- Inner half of a sprung strut that pushes a grapple's claw shut. 24 a year.
- Datum: the foot pin's axis, z = 0, with z along the strut.
- Foot: turns on a Ø6 mm pin in a bronze fork with a slot 8.4 wide. The slot's floor is 7.8 behind the pin; the fork's front and top faces are 6 from it. The strut tilts up to 32° against the fork.
- Springs: a stack of disc springs, bore 12.2, outside 23, fitted length 12.6, resting on their inner edges.
- Other half: a steel sleeve that slides along this piece by 0.4 either way and carries the knee pin at z = 36. Its bore is Ø12.1, with the floor at z = 31.4 at mid-travel. A Ø4 cross pin in the sleeve, at z = 26.8, keeps the strut together and its two pins parallel.
- Force: 6.2 kN at mid-travel, 7.8 kN fully squeezed. Greased.

The load is a push along the axis, so the piece is a round bar with an eye, a collar and a stem: turned from 420 stainless, milled flat at the eye, then hardened against wear at the pin.

The eye is 8 mm thick for the 8.4 mm slot and reaches 6 mm behind the pin, clear of the slot's floor. The pin presses on it with 7,800 / (6 × 8) = 163 MPa.

The collar starts at z = 8.5. Tilted by 32°, the fork's corner comes up to 8.3, so a lower collar would soon strike it. It is Ø19 and 2 mm thick; around the stem it shears at 7,800 / (π × 12 × 2) = 103 MPa.

The Ø12 stem guides the springs and the sleeve, and ends at z = 31. Its cross slot is 4.8 mm long, for 0.4 mm of travel either way past the Ø4 pin. It is only 4.1 mm wide, so its flanks stop the sleeve from twisting.

CAD program (build123d, mm):

```python
"""Toggle link. Eye, collar and a stem for springs and sleeve; z = 0 at the fork's pin."""

import math
from build123d import *

LEAD = 0.5  # lead-in chamfer
KNEE_D = 6
PIN_PLAY = 0.1
LINK_EYE_R = 6
LINK_T = 8
LINK_R = 8
STEM_R = 6
COLLAR_R = 9.5
COLLAR_Z = (8.5, 10.5)
STEM_END = 31
KEEPER_D = 4
KEEPER_Z = 26.8
LINK_TRAVEL = 0.4  # of the sleeve and its keeper pin, either way from the middle
KEEPER_SLOT = (KEEPER_D + 2 * LINK_TRAVEL, KEEPER_D + PIN_PLAY)  # its flanks keep the strut's two pins parallel
ON_BASE = (Align.CENTER, Align.CENTER, Align.MIN)


def chamfered(corners):
    """An outline in which each corner (a, b, chamfer) is broken."""
    points = []
    for before, corner, after in zip(corners[-1:] + corners[:-1], corners, corners[1:] + corners[:1]):
        if len(corner) == 2:
            points.append(corner)
            continue
        for other in (before, after):
            share = corner[2] / math.dist(corner[:2], other[:2])
            points.append(tuple(c + (o - c) * share for c, o in zip(corner[:2], other)))
    return points


def outline(corners, plane=Plane.XY, radius=0):
    with BuildSketch(plane) as sketch:
        Polygon(*chamfered(corners), align=None)
        if radius:
            fillet(sketch.vertices(), radius)
    return sketch.sketch


def turned(corners, mode=Mode.ADD):
    """Revolves a half section of (radius, z) corners."""
    revolve(outline(corners, Plane.XZ), Axis.Z, mode=mode)


def rods(places, diameter, start, end, plane=Plane.XY, mode=Mode.ADD):
    with Locations(*[plane.location * Pos(x, y, min(start, end)) for x, y in places]):
        Cylinder(diameter / 2, abs(end - start), align=ON_BASE, mode=mode)


def holes(places, diameter, start, end, plane=Plane.XY):
    rods(places, diameter, start, end, plane, Mode.SUBTRACT)


TOGGLE_LINK = [(0, -LINK_EYE_R), (LINK_EYE_R, -LINK_EYE_R, 2.5), (LINK_EYE_R, COLLAR_Z[0]), (COLLAR_R, COLLAR_Z[0], 0.3), (COLLAR_R, COLLAR_Z[1], 0.3),
               (STEM_R, COLLAR_Z[1]), (STEM_R, STEM_END, LEAD), (0, STEM_END)]

with BuildPart() as part:
    turned(TOGGLE_LINK)
    with Locations((0, LINK_T, -LINK_EYE_R), (0, -LINK_T, -LINK_EYE_R)):
        Box(2 * LINK_R, LINK_T, COLLAR_Z[0] + LINK_EYE_R, align=ON_BASE, mode=Mode.SUBTRACT)
    holes([(0, 0)], KNEE_D + PIN_PLAY, -LINK_R, LINK_R, Plane.XZ)
    with BuildSketch(Plane.XZ):
        with Locations((0, KEEPER_Z)):
            SlotOverall(*KEEPER_SLOT, rotation=90)
    extrude(amount=LINK_R, both=True, mode=Mode.SUBTRACT)

result = part.part
```
